A cap at each end of a ball block turns two rows of 2.381 mm balls back into their return bores, at up to 1.5 m/s. Sizes count from the body's end face, the rail's middle and its foot.

The rows run at 6.2 out, the 2.6 mm bores at 11.0, both 5.7 up. A half-spool, radius 1.55 and 3.3 high, forms each turn's inside at 8.6 out and must stay put. The rail, 12 by 8, has ball grooves of about 1.2 radius, and in them a slot 0.9 wide whose floor is 4 out.

The body is 27 wide and reaches from 3 to 13 up. It has 1.25 mm locating holes, 1.5 deep, at 12 out, 10 up; M1.6 screws pass at 7 out, 10.3 up. A plate closes the cap 5 from the body. Under it lie the legs of a 0.5 mm wire, running at 4.45 out and hooked at 11.5. Grease enters mid-width, 10.5 up. Yearly need: 200,000.

Curved channels in 200,000 pieces call for moulding, and acetal slides well against steel. The mould opens along the rail, so channels open to the inner face and wire slots to the outer.

Each turn's outer wall has a 3.7 mm radius, leaving 0.75 between it and the wire's leg. A scoop of 1 mm radius fills the rail's groove with about 0.2 clearance. Its nose, 0.25 thick, starts 0.6 from the body at 4.7 out. A ball's inner edge is at 5.01, so the ball passes over the nose and meets the curved wall.

Hexagonal pins, 1.35 over the corners, crush in the 1.25 holes and leave no play. The spool seats are 0.06 tight, with room for a gate scar. A duct 0.6 wide takes grease from a 2 mm hole to both turns. Four pockets core out the thick places, and the cap's opening stands about 0.25 clear of the rail.

CAD program (CadQuery, mm):

```python
"""End cap. The inner face lies at x = 0."""

import math

import cadquery as cq

RAIL_W = 12
RAIL_H = 8
BALL_Y, BALL_Z = 6.2, 5.7  # centres of the loaded row
TURN_R = 2.4
RETURN_D = 2.6  # return bore and turn channel
TURN_Y = BALL_Y + TURN_R
RETURN_Y = TURN_Y + TURN_R
MOUTH = 0.15  # chamfer where each turn meets its return bore
SCREW_Y, SCREW_Z = 7, 10.3
SCREW_CLEAR_D = 1.8
PIN_Y, PIN_Z, PIN_L, PIN_LEAD = 12, 10, 1.2, 0.25
PIN_D = 1.35  # over the corners of a hexagon, which crush in the hole and leave no play
CAP_T, CAP_W = 5, 26.6
CAP_TOP, CAP_FOOT = 12.6, 3.1
CAP_CHAMFER = 1.2
CAP_GAP, CAP_ROOT_R = 0.25, 0.8  # room round the rail
SCOOP_R, SCOOP_X = 1, 2  # the scoop fills the rail's raceway, and starts with a blunt face
NOSE_X = 0.6  # its nose runs on in the wire groove and ends behind the balls' path
DRAFT = 0.5
OIL_D, OIL_Z = 2, 10.5
DUCT_W, DUCT_DEPTH = 0.6, 0.8  # grease duct to both turns
DUCT = [(0, OIL_Z), (7.7, 8.4), (RETURN_Y, 8.4), (RETURN_Y, BALL_Z)]  # it passes between screw and rail
CORINGS = [(3.5, 10.4, 3.4, 2.6), (10.5, 10, 3.6, 3.4)]  # y, z, width, height
CORING_DEPTH, CORING_R, CORING_ROOT_R = 3.4, 0.5, 0.3
GUIDE_R, GUIDE_H, GUIDE_GRIP = 1.55, 3.3, 0.06  # its seat is tight by the grip, in height and across
SCAR_W, SCAR_DEPTH, SCAR_H = 1.1, 0.7, 0.2  # room in the seat for the guide's gate scar
WIRE_D, WIRE_Y = 0.5, 4.45  # the straight run lies on the backs of the scoops' noses
WIRE_X, WIRE_R = 4.7, 2.5  # its legs lie in the caps, close under the plates
HOOK_Y, HOOK_R, HOOK_ROOM = 11.5, 1, 0.2  # their tips turn back into pockets
WIRE_SLOT_W = 0.6
SIDES = (1, -1)


def pair(y, z):
    """Two places in an end view, left and right of the rail."""
    return [(side * y, z) for side in SIDES]


def rounded_rect(width, height, radius):
    """A centred rectangle with round corners."""
    return cq.Sketch().rect(width, height).vertices().fillet(radius)


def end_outline():
    """The outside of the cap, seen along the rail, centred."""
    return cq.Sketch().rect(CAP_W, CAP_TOP - CAP_FOOT).vertices().chamfer(CAP_CHAMFER)


def cap_channels():
    """What is sunk into the cap's inner face: ball turns, guide seats and grease duct."""
    bore_r = RETURN_D / 2
    seat_r = GUIDE_R - GUIDE_GRIP / 2
    seat_h = (GUIDE_H - GUIDE_GRIP) / 2
    turn = (
        cq.Workplane("YZ", origin=(0, TURN_Y, BALL_Z))
        .moveTo(0, -seat_h)
        .lineTo(seat_r, -seat_h)
        .lineTo(seat_r, -bore_r)
        .lineTo(TURN_R, -bore_r)
        .threePointArc((TURN_R + bore_r, 0), (TURN_R, bore_r))
        .lineTo(seat_r, bore_r)
        .lineTo(seat_r, seat_h)
        .lineTo(0, seat_h)
        .close()
        .revolve(180, (0, 0), (0, -1))
    )
    # the chamfer where the balls pass from one piece to the next
    r = bore_r + MOUTH
    mouth = cq.Solid.makeCone(r, 0, r, cq.Vector(0, RETURN_Y, BALL_Z), cq.Vector(1, 0, 0))
    scar = (
        cq.Workplane("YZ", origin=(0, TURN_Y, BALL_Z))
        .rect(SCAR_W, GUIDE_H + 2 * SCAR_H)
        .extrude(SCAR_DEPTH)
    )
    duct = cq.Workplane("YZ").polyline(DUCT).offset2D(DUCT_W / 2).extrude(DUCT_DEPTH)
    return turn.union(mouth).union(scar).union(duct).mirror("XZ", union=True)


def wire_seats():
    """What each wire is hooked round; its inner corner is the scoop's nose."""
    return (
        cq.Workplane("XY", origin=(NOSE_X, WIRE_Y + WIRE_D / 2, BALL_Z))
        .box(
            WIRE_X - WIRE_D / 2 - NOSE_X,
            HOOK_Y - WIRE_Y - WIRE_D,
            WIRE_SLOT_W,
            centered=(False, False, True),
        )
        .edges("|Z and >X and <Y")
        .fillet(WIRE_R - WIRE_D / 2)
        .edges("|Z and >X and >Y")
        .fillet(HOOK_R - WIRE_D / 2)
        .mirror("XZ", union=True)
    )


cap = (
    cq.Workplane("YZ", origin=(0, 0, (CAP_TOP + CAP_FOOT) / 2))
    .placeSketch(end_outline())
    .extrude(CAP_T, taper=DRAFT)
)

# the opening for the rail widens towards the outer face
flare = CAP_T * math.tan(math.radians(DRAFT))
opening = (
    cq.Workplane("YZ", origin=(CAP_T, 0, (RAIL_H + CAP_GAP) / 2))
    .placeSketch(
        rounded_rect(
            RAIL_W + 2 * CAP_GAP + 2 * flare,
            RAIL_H + CAP_GAP + 2 * flare,
            CAP_ROOT_R + flare,
        )
    )
    .extrude(-CAP_T, taper=DRAFT)
)
cap = cap.cut(opening)

scoops = (
    cq.Workplane("YZ", origin=(SCOOP_X, 0, 0))
    .pushPoints(pair(BALL_Y, BALL_Z))
    .circle(SCOOP_R)
    .extrude(CAP_T - SCOOP_X, taper=DRAFT)
)
cap = cap.union(scoops)

# slots for the wires' legs and hooks
leg_slot = cq.Workplane("XY", origin=(0, 0, BALL_Z)).box(
    CAP_T, 2 * TURN_Y, WIRE_SLOT_W, centered=(False, True, True)
)
hook_slot = cq.Workplane("XY", origin=(WIRE_X - HOOK_R - HOOK_ROOM, 0, BALL_Z)).box(
    CAP_T, 2 * (HOOK_Y + HOOK_ROOM) + WIRE_D, WIRE_SLOT_W, centered=(False, True, True)
)
cap = cap.cut(leg_slot.union(hook_slot)).union(wire_seats()).cut(cap_channels())

for y, z, width, height in CORINGS:
    coring = (
        cq.Workplane("YZ", origin=(CAP_T, y, z))
        .placeSketch(rounded_rect(width, height, CORING_R))
        .extrude(-CORING_DEPTH, taper=2 * DRAFT)
        .faces("<X")
        .edges()
        .fillet(CORING_ROOT_R)
    )
    cap = cap.cut(coring).cut(coring.mirror("XZ"))

screw_holes = (
    cq.Workplane("YZ")
    .pushPoints(pair(SCREW_Y, SCREW_Z))
    .circle(SCREW_CLEAR_D / 2)
    .extrude(CAP_T)
)
oil_hole = cq.Workplane("YZ").center(0, OIL_Z).circle(OIL_D / 2).extrude(CAP_T)
cap = cap.cut(screw_holes).cut(oil_hole)

# the pins' hexagons have a corner at the top
pins = (
    cq.Workplane("ZY")
    .pushPoints([(PIN_Z, side * PIN_Y) for side in SIDES])
    .polygon(6, PIN_D)
    .extrude(PIN_L)
)
cap = cap.union(pins).faces("<X").edges().chamfer(PIN_LEAD)

result = cap
```
